A transformer's cable compartment is closed by a hinged hood, outdoors. The tank's front face needs a tongue round its top and sides that enters a groove in the hood and presses into foam.

Datum: x from the tank's middle, y = 0 at its front face (forward is negative), z from the pad. The groove runs from |x| = 476 to 498 and from z = 736 to 758, with corner radii of 26 inside and 48 outside. The free foam's face is at y = -23.5 and wants 2.5 mm of squeeze.

Down to the pad, the tongue's sides also hold the sill, whose spacers bear at |x| = 486. It needs M8 bolts at z = 16 and 84 and an M5 screw at z = 113, all at y = -15. Two hinge leaves, each 73 long, are welded on top at z = 750. Each carries half of a 34 kg hood on a pin at y = -11. Yearly need: 1,000.

One strip of 3 mm S235 is laser cut with its holes and bent into an arch, so the foam meets an edge without joints. The strip projects 26 from the tank, which gives the 2.5 squeeze.

Its outer faces are at |x| = 486, where the sill's spacers bear, and at z = 750, under the hinge leaves. The corners are bent to 35 inside, 38 outside. That lies midway between the groove's radii of 26 and 48, so the tongue stays clear of both walls round the bend.

The legs run down to the pad because the sill's lowest bolts are only 16 above it. The holes are 9 for M8 and 5.5 for M5.

The hinges load the top as a short cantilever. Half the hood weighs 167 N, so 167 × 11/(73 × 3²/6) = 17 MPa, and 3 mm is ample.

CAD program (CadQuery, mm):

```python
"""Tank lip. The tongue that enters the hood's groove; the sill bolts to its ends."""

import cadquery as cq

LIP_T, LIP_D, LIP_X, LIP_TOP, LIP_R = 3, 26, 486, 750, 35
SILL_BOLT_Y, SILL_BOLT_ZS, LIP_SCREW_Z = -15, (16, 84), 113
CLEAR = {4: 4.5, 5: 5.5, 6: 6.6, 8: 9, 10: 11, 12: 14}


def arch(x, top, radius):
    """A block standing on z = 0, with its two upper corners rounded."""
    return (
        cq.Workplane("XZ")
        .center(0, top / 2)
        .rect(2 * x, top)
        .extrude(LIP_D)
        .edges("|Y and >Z")
        .fillet(radius)
    )


lip = arch(LIP_X, LIP_TOP, LIP_R + LIP_T).cut(arch(LIP_X - LIP_T, LIP_TOP - LIP_T, LIP_R))

bolt_holes = (
    cq.Workplane("YZ")
    .pushPoints([(SILL_BOLT_Y, z) for z in SILL_BOLT_ZS])
    .circle(CLEAR[8] / 2)
    .extrude(LIP_X, both=True)
)
screw_holes = (
    cq.Workplane("YZ")
    .pushPoints([(SILL_BOLT_Y, LIP_SCREW_Z)])
    .circle(CLEAR[5] / 2)
    .extrude(LIP_X, both=True)
)

result = lip.cut(bolt_holes).cut(screw_holes)
```
